- The part a finger works in a draw latch: lifted, it frees a wire loop; pressed down, it tightens it.
- Origin on the wall under its pin; y up, z out.
- Turns on a 2 mm pin at z 5.4, in a bracket 10.5 wide over its ears, which stand to z 8.1. Swing 90°, tab outward and up.
- Stops: the bracket's plate, surface at z 1.2. It is 13.5 wide from y −11.7 to −22.5 for the shut lever, and 6.9 wide up to y 4.5 for the lifted one.
- The loop, of 1.6 mm wire, has legs 16.9 apart inside and short ends turned inward. They pivot at y −15, z 6 and are sprung in during assembly.
- Loop's pull: 240 N, 420 N at worst. Shut, it passes 1.1 from the pin's axis.
- Finger force wanted: 8 to 30 N.
- Nothing may rise above y 8 in any position.
- 6,000 a year.

Finger force sets the length. The pull's moment is 240 × 1.1 = 264 Nmm, so a tab worked about 27 mm below the pin needs 10 N. The tab dips, then flares outward, to let a fingertip under it.

The body is a channel of 1.2 mm mild steel, stamped in a progressive die and brass plated. It is 13.5 mm wide, which leaves 0.3 mm a side over the bracket and 1.7 mm a side inside the loop's legs.

The side walls come down to z 1.2 and rest on the bracket's plate. The nose is bent over so that its face is 4.2 mm from the pin; lifted by 90°, it lies flat on the same plate.

Pin holes are 2.1 mm. The loop's holes are 2.0 mm for 1.6 mm wire, so the bent ends can pass. At worst each bears 210 / (1.6 × 1.2) = 109 MPa.

CAD program (OpenSCAD, mm):

```openscad
// Lever, drawn shut. Its origin lies on the wall, under its pin; y is up and z out.

$fn = 96;
eps = 0.01;

latch_w = 13.5;
latch_t = 1.2;
latch_r = 0.6;
pin_out = 5.4;
pin_hole = 2.1;
eye_r = 2.7;
eye_corner = 2.5;
lever_out = 12;
lever_side = 17.5;
lever_top = pin_out - latch_t; // lifted square to the wall, the nose lies flat on the bracket's plate
nose_r = 1;
nose_flap = 1.4;
relief = 1.2; // a notch at the end of each side bend
tab_w = latch_w - 2 * (latch_t + latch_r);
tab_start = 0.5;
tab_dip = 30;
tab_neck = 2;
tab_flare = 55;
tab_flare_r = 4;
tab_tip = 5.5;
tab_r = 4.5;
pivot_drop = 15;
pivot_out = 6;
pivot_hole = 2;

function polar(center, radius, angle) =
    center + radius * [cos(angle), sin(angle)];

function arc(center, radius, from, to) =
    let (n = ceil($fn * abs(to - from) / 360))
    [for (i = [0:n]) polar(center, radius, from + (to - from) * i / n)];

nose_y = lever_top - nose_r - latch_t;

// Extrudes a [y, z] profile along x.
module extrude_x(length, center = true) {
    rotate([90, 0, 90])
        linear_extrude(length, center = center)
            children();
}

// A rectangle that stands on the x axis, with round top corners.
module arch(w, h, r) {
    hull() {
        translate([-w / 2, 0])
            square([w, h - r]);
        for (x = [-1, 1])
            translate([x * (w / 2 - r), h - r])
                circle(r);
    }
}

// channel
channel_l = lever_side + nose_y - relief;

module channel() {
    translate([0, nose_y - relief, pin_out])
        rotate([90, 0, 0])
            linear_extrude(channel_l)
                difference() {
                    arch(latch_w, lever_out - pin_out, latch_r + latch_t);
                    translate([0, -eps])
                        arch(latch_w - 2 * latch_t, lever_out - pin_out - latch_t + eps, latch_r);
                }
}

// sides
module side() {
    translate([latch_w / 2 - latch_t, 0, 0])
        extrude_x(latch_t, center = false)
            hull() {
                for (y = [-lever_side + eye_corner, eye_r - eye_corner])
                    translate([y, latch_t + eye_corner])
                        circle(eye_corner);
                translate([eye_r - nose_r, pin_out + eye_r - nose_r])
                    circle(nose_r);
                translate([-lever_side, pin_out + eye_r - nose_r])
                    square(nose_r);
            }
}

// nose
nose_c = [nose_y, lever_out - latch_t - nose_r];

module nose() {
    extrude_x(latch_w)
        polygon(concat(
            arc(nose_c, nose_r + latch_t, 90, 0),
            [
                [lever_top, nose_c[1] - nose_flap],
                [lever_top - latch_t, nose_c[1] - nose_flap]
            ],
            arc(nose_c, nose_r, 0, 90)
        ));
}

// web and tab
dip_c = [-lever_side - tab_start, lever_out - latch_t - latch_r];
dip_end = 90 + tab_dip;
flare_c = polar(
    polar(dip_c, latch_r + latch_t + tab_flare_r, dip_end), tab_neck, dip_end + 90
);
flare_start = dip_end + 180;
flare_end = flare_start - tab_flare;
flare_top = polar(flare_c, tab_flare_r, flare_end);
flare_bottom = polar(flare_c, tab_flare_r + latch_t, flare_end);

module tab() {
    difference() {
        extrude_x(tab_w)
            polygon(concat(
                [[nose_y, lever_out]],
                arc(dip_c, latch_r + latch_t, 90, dip_end),
                arc(flare_c, tab_flare_r, flare_start, flare_end),
                [
                    polar(flare_top, tab_tip, flare_end - 90),
                    polar(flare_bottom, tab_tip, flare_end - 90)
                ],
                arc(flare_c, tab_flare_r + latch_t, flare_end, flare_start),
                arc(dip_c, latch_r, dip_end, 90),
                [[nose_y, lever_out - latch_t]]
            ));

        // round corners at the tip, square to its sheet
        translate([0, flare_top[0], flare_top[1]])
            rotate([flare_end - 90, 0, 0])
                for (m = [0, 1])
                    mirror([m, 0, 0])
                        translate([tab_w / 2 - tab_r, tab_tip - tab_r, -eps])
                            linear_extrude(latch_t + 2 * eps)
                                difference() {
                                    square(tab_r + eps);
                                    circle(tab_r);
                                }
    }
}

// pin and pivot holes
module holes() {
    extrude_x(2 * latch_w) {
        translate([0, pin_out])
            circle(d = pin_hole);
        translate([-pivot_drop, pivot_out])
            circle(d = pivot_hole);
    }
}

module lever() {
    difference() {
        union() {
            channel();
            side();
            mirror([1, 0, 0])
                side();
            nose();
            tab();
        }
        holes();
    }
}

lever();
```
